If a live bar ever touches the steel housing of a busbar length, the fault current, up to 5.5 kA for one second, has to pass from the housing to the earth bar through this part. The earth bar stands upright, 25 mm high, with its mid-height 30 mm above the housing's floor. One M5 screw comes through the bar at mid-height from its outer side; another comes up through the floor, 9.5 mm from the bar's inner face and in the same cross plane, and is driven from outside when the bars leave no room for a hand to hold a nut. The neutral bar faces the earth bar 19 mm away and needs 8 mm of air, and 90 mm is free along the run. The housing may reach 55 °C, and 4,000 are needed a year.

Two faces at right angles have to be joined, so this is an L: a foot on the floor and an upright against the bar's inner face. It is laser-cut from 2 mm copper, 20 mm wide, and bent once. Steel of the same section has about eight times the resistance and would heat accordingly.

The full section is 40 mm², or 5,500 / 40 = 138 A/mm² during the fault. Beside the holes (20 - 6.4) x 2 = 27 mm² remain, which means 202 A/mm² over a few millimetres. That is the place to watch in the fault test.

Both screws come from outside, so the strap carries the threads: each 6.4 mm hole takes an M5 clinch nut. The inside bend radius is 2 mm, which keeps the floor nut's 8.7 mm body about 1 mm clear of the bend. The foot ends 16.5 mm from the earth bar's face, low on the floor and some 16 mm from the neutral bar. Tin keeps the contact faces from tarnishing.

CAD program (CadQuery, mm):

```python
"""Earth strap. z = 0 is the earth bar's mid-height, 30 above the housing's floor; y counts from the housing's middle."""

import cadquery as cq

HALF_H = 31
SHEET = 1
INSIDE = HALF_H - SHEET
CLINCH = {4: (5.4, 7.9, 2), 5: (6.4, 8.7, 2)}  # hole, body, height
PITCH = 23
BAR_T = 4
POLES = [(n - 1.5) * PITCH for n in range(5)]  # L1, L2, L3, N, PE
PE_Y = POLES[4]
BOND_W = 20
BOND_T = 2
BOND_Y = 46

y, z = PE_Y - BAR_T / 2 - BOND_T / 2, BOND_T / 2 - INSIDE
inner = (y - BOND_T / 2, z + BOND_T / 2)
outer = (y + BOND_T / 2, z - BOND_T / 2)

part = (
    cq.Workplane("YZ")
    .polyline([(BOND_Y - 7, outer[1]), outer, (outer[0], 9), (inner[0], 9), inner, (BOND_Y - 7, inner[1])])
    .close()
    .extrude(BOND_W / 2, both=True)
    .edges(cq.selectors.NearestToPointSelector((0, *inner)))
    .fillet(BOND_T)
    .edges(cq.selectors.NearestToPointSelector((0, *outer)))
    .fillet(2 * BOND_T)
)
for plane, origin in (("XY", (0, BOND_Y, z)), ("XZ", (0, y, 0))):
    part = part.cut(cq.Workplane(plane, origin=origin).circle(CLINCH[5][0] / 2).extrude(BOND_T, both=True))

result = part
```
